A holding brake's disc must slide freely along a motor shaft yet pass 63 N m to it, and this hub does both. Measured rearward from a shoulder, the shaft has a 25.02 mm seat with a circlip groove beginning at 27 mm and an 8 mm wide key, 25 mm long, that stands 3 mm above the seat; the disc is 2.8 mm thick, sits at 12.7 to 15.5 mm, and has a 40.6 mm bore with twelve slots 5.7 mm wide out to 46.6 mm. The complete brake is pushed on blind from the rear, the place is dry and dusty with lining wear, and 6,000 hubs are needed yearly.

Twelve splines and a keyway would be slow to cut, but all of them run along one axis. The hub is therefore pressed from powder, sintered and hardened, and only its bore is ground.

It is 27 mm long and fills the space between shoulder and circlip. The bore is 25 mm, a press fit of 0.02 mm on the seat.

The splines are 5.5 mm wide, from 40 to 46 mm. That gives 0.2 mm of play in the slots, about half a degree. Torque puts some 240 N on each flank, around 50 MPa once the corner radii are taken off.

One spline stands over the keyway and thickens the wall there. At the keyway's corners the wall keeps about 3.6 mm along the splines and 2.7 mm at the tapered end. A hardened hub that is pressed onto its seat can crack from there if these corners are sharp, so they have a radius of 0.25 mm. The keyway is 3.3 mm deep and the key stands 3 mm high in it, so the key stays clear of the radius.

The rear end tapers to 38 mm over its last 5.3 mm. This is smaller than the disc's bore, so the disc centres itself before the splines meet.

The part in FreeCAD (millimetres):

```python
"""Brake hub. Its rear end is on z = 0 and +z looks forward, so the shaft's shoulder is at z = 27."""

import math
import FreeCAD as App
import Part
from FreeCAD import Vector

LEAD = 0.5
HUB_BORE = 25
HUB_L = 27
HUB_NOSE = (38, 6)
KEY = (8, 7, 25)
HUB_KEY_DEPTH = 3.3
HUB_KEY_PLAY = 0.04
HUB_KEY_R = 0.25  # the hardened hub could crack from sharp keyway corners
SPLINES = 12
SPLINE_ROOT = 40
SPLINE_TIP = 46
SPLINE_W = 5.5


def polar(r, angle):
    return Vector(r * math.cos(math.radians(angle)), r * math.sin(math.radians(angle)), 0)


def rounded_face(points, radius):
    """A flat face from a polygon's points, with every corner rounded."""
    arcs = []
    for k, p in enumerate(points):
        u = (points[k - 1] - p).normalize()
        v = (points[(k + 1) % len(points)] - p).normalize()
        half = u.getAngle(v) / 2
        setback = radius / math.tan(half)
        middle = p + (u + v).normalize() * (radius / math.sin(half) - radius)
        arcs.append(Part.Arc(p + u * setback, middle, p + v * setback))
    edges = []
    for k, arc in enumerate(arcs):
        following = arcs[(k + 1) % len(arcs)]
        edges += [arc.toShape(), Part.LineSegment(arc.EndPoint, following.StartPoint).toShape()]
    return Part.Face(Part.Wire(edges))


def spline_outline():
    """Twelve straight-sided splines, one of them over the keyway."""
    half, points = SPLINE_W / 2, []
    root, tip = SPLINE_ROOT / 2, SPLINE_TIP / 2
    for k in range(SPLINES):
        points += [polar(r, 90 + k * 360 / SPLINES + math.degrees(math.asin(side * half / r))) for r, side in ((root, -1), (tip, -1), (tip, 1), (root, 1))]
    return points


def brake_hub_bore():
    width, top = KEY[0] + HUB_KEY_PLAY, HUB_BORE / 2 + HUB_KEY_DEPTH
    keyway = Part.makeBox(width, top, HUB_L, Vector(-width / 2, 0, 0))
    corners = [e for e in keyway.Edges if e.BoundBox.ZLength > HUB_L / 2 and e.CenterOfMass.y > top / 2]
    keyway = keyway.makeFillet(HUB_KEY_R, corners)
    # the cylinder's seam is turned into the keyway
    bore = Part.makeCylinder(HUB_BORE / 2, HUB_L).rotated(Vector(0, 0, 0), Vector(0, 0, 1), 90)
    return bore.fuse(keyway).removeSplitter()


def hub_nose_cut():
    nose, tip = HUB_NOSE[0] / 2, SPLINE_TIP / 2 + LEAD
    return Part.makeCylinder(tip, HUB_NOSE[1]).cut(Part.makeCone(nose, tip, HUB_NOSE[1]))


hub = rounded_face(spline_outline(), LEAD).extrude(Vector(0, 0, HUB_L))
hub = hub.cut(hub_nose_cut())
hub = hub.cut(brake_hub_bore())

result = hub.removeSplitter()
Part.show(result)
```
